- Job: take the thrust of a track tensioner into the hollow beam of a demolition machine's track.
- Datum: the tensioner's axis, where it meets the bulkhead's front face.
- The tensioner's round body, 66 mm in diameter, bears on that face. Its spigot, 20 mm in diameter and 14 mm long, points backward.
- The beam's two walls have inner faces 64 mm either side of the axis. Its roof is 64 mm above the axis.
- A track roller of 110 mm diameter turns with its axis 75 mm below and 50 mm behind the datum.
- Thrust: up to 12.5 kN, when the machine reverses at full pull.
- Mud and grit get in.
- 300 a year.

The thrust must cross from the middle of the beam to its walls, so the bulkhead is a short bridge welded in at both ends. It is laser-cut from 8 mm S355, 128 mm wide to fill the gap between the walls.

The roller limits its height. At 64 mm high, the lower rear corner clears the roller by 5 mm.

The tensioner loads the plate near the rim of its body, 31 mm from each wall. With both ends held, the moment there is 6,250 N × 31 × 97 / 128 = 147 Nm. On a section of 64 × 8 mm that gives 215 MPa, below the steel's yield of 355.

A 20.4 mm hole centres the spigot with a little play. The spigot only locates; the face carries the thrust.

CAD program (CadQuery, mm):

```python
"""Bulkhead: the plate that the track tensioner pushes back on.
y is up and z forward. The rear face lies on z = 0, so the brief's datum is at z = 8."""

import cadquery as cq

WELD_GAP = 0.4
BEAM_W = 140
BEAM_T = 6
BEAM_IN = BEAM_W / 2 - BEAM_T
FORK_T = 8
FORK_H = 54
TENSIONER_SPIGOT = 20

half_width = BEAM_IN
t = FORK_T
hole = TENSIONER_SPIGOT + WELD_GAP

result = (
    cq.Workplane("XY")
    .rect(2 * half_width, FORK_H + 10)
    .circle(hole / 2)
    .extrude(t)
)
```
